In a drone dock, each lid's actuator sits in a wet chamber open to the rain. One side of the chamber has to keep water from the electrics next to it.

Coordinates are x across and z up from the ground, in mm, with the actuator's lower pin at x 0, z 30.

- The chamber's top strip has its inner face along (-42, 19.5), (-42, 77), (35, 156), (80, 156), (130, 203), (130, 213.5).
- Its bottom strip runs along (299, 213.5), (299, 106), (163, 100), (163, 19.5).
- Both strips are 1.5 mm steel, and their edges meet this part.
- A steel plate closes the chamber below at z 19.5, the dock's top sheet above at z 213.5.
- One 5 mm cable passes at (120, 110), in a grommet for a 25 mm hole.
- It meets splashing water. The plate below also holds the actuator's lower pin and passes part of its thrust, which peaks at 1000 N, to this part. 200 a year.

This is a flat partition, so a laser-cut blank with no bends is enough. DC01 at 1.5 mm matches the strips it is welded to. The actuator's thrust reaches it through the plate below, in its own plane: even the whole 1000 N, over a bottom edge of 213 x 1.5 mm, makes only about 3 N/mm² on average, which is little for this steel.

The outline follows the two strips but stands 4 mm outside their inner faces on the upright runs, and more on the steep slopes. The strips are 1.5 mm thick, so at least 2.5 mm is left beyond them as a ledge for a continuous fillet weld. It also forgives small errors in the folded strips. At the top and bottom the edges are cut to z 213.5 and 19.5, where they butt against the sheet and the plate.

The only opening is the 25 mm hole for the cable's grommet. Its lower edge lies 78 mm above the chamber's bottom, clear of water standing there.

The model, in FreeCAD:

```python
"""Rod well. The wall between a well and the electrics; only the actuator's cable passes it. y is the height."""

import FreeCAD as App
import Part
from FreeCAD import Vector

STEEL = 1.5
PLATE = 3
GROMMET_HOLE = 25
FLOOR, LEDGE = 15, 215
SOLE = FLOOR + STEEL
CEILING = LEDGE - STEEL
WELL_X = (-42, 163, 299)
WELL_SOLE = SOLE + PLATE
WELL_LAP = 4
WELL_ROOF = [(WELL_X[0], WELL_SOLE), (WELL_X[0], 77), (35, 156), (80, 156), (130, 203), (130, CEILING)]
WELL_FLOOR = [(WELL_X[2], CEILING), (WELL_X[2], 106), (WELL_X[1], 100), (WELL_X[1], WELL_SOLE)]
WELL_GROMMET_AT = (120, 110)

roof = [(x - WELL_LAP, z + WELL_LAP if WELL_SOLE < z < CEILING else z) for x, z in WELL_ROOF]
floor = [(x + WELL_LAP, z - WELL_LAP if WELL_SOLE < z < CEILING else z) for x, z in WELL_FLOOR]
points = [Vector(x, z, 0) for x, z in (roof + floor)[::-1]]
well = Part.Face(Part.makePolygon(points + points[:1])).extrude(Vector(0, 0, STEEL))
well = well.cut(Part.makeCylinder(GROMMET_HOLE / 2, STEEL, Vector(*WELL_GROMMET_AT, 0)))

result = well
Part.show(result)
```
